Toggle latches hold a drone's tail cone on, and their steel feet and keepers are riveted to ABS shells only 1.0 to 1.1 mm thick. Behind each of the four riveted places on the flanks something must spread the load: a latch pulls along the skin with up to 180 N, shared by two 2.5 mm rivets that stand 9 mm apart round the fuselage. Measured inward from the skin's outside, the shell ends at 1.0 to 1.1 mm, and its inside is curved to a radius of about 55 mm round the fuselage. The foot outside is 1.3 mm thick, and the rivets clamp 5 mm in all. With four in each aircraft, 400 are needed a year.

A rivet carries 90 N. In 1.0 mm of ABS alone that is 90 / (2.5 × 1.0) = 36 MPa of bearing stress, close to where ABS yields. Bonded to a backer 2.3 mm thick at the rivets, the joint bears on 3.3 mm and sees 11 MPa.

The rivets' grip sets that thickness: of 5 mm, the foot takes 1.3, the shell about 1 and the glue lines about 0.4. The inner face is flat, so that the rivets' heads form squarely. The outer face is an arc of 55 mm radius that follows the shell and keeps the glue line thin.

The piece is 17 mm long round the fuselage and 10 mm wide, with two 2.6 mm holes. So small a curved pad needs no mould at 400 a year. It is sintered from PA12, many in one build, and the nylon is tough enough not to split when the rivets are set.

The part in build123d (millimetres):

```python
"""Flank backer."""

from build123d import *

RIVET_PITCH = 9
RIVET_GRIP, RIVET_HOLE, BACKER, BACKER_DEPTH, BACKER_RADII = 5, 2.6, (17, 10), 1.23, (55, 160)
TOGGLE_PLATE = 1.3
radius = BACKER_RADII[0]

with BuildPart() as pad_:
    with BuildSketch(Plane.XZ):
        with Locations((0, TOGGLE_PLATE - RIVET_GRIP)):
            Rectangle(BACKER[0], RIVET_GRIP, align=(Align.CENTER, Align.MIN))
        with Locations((0, -BACKER_DEPTH - radius)):
            Circle(radius, mode=Mode.INTERSECT)
    extrude(amount=BACKER[1] / 2, both=True)
    with GridLocations(RIVET_PITCH, 0, 2, 1):
        Hole(RIVET_HOLE / 2, RIVET_GRIP)

result = pad_.part
```
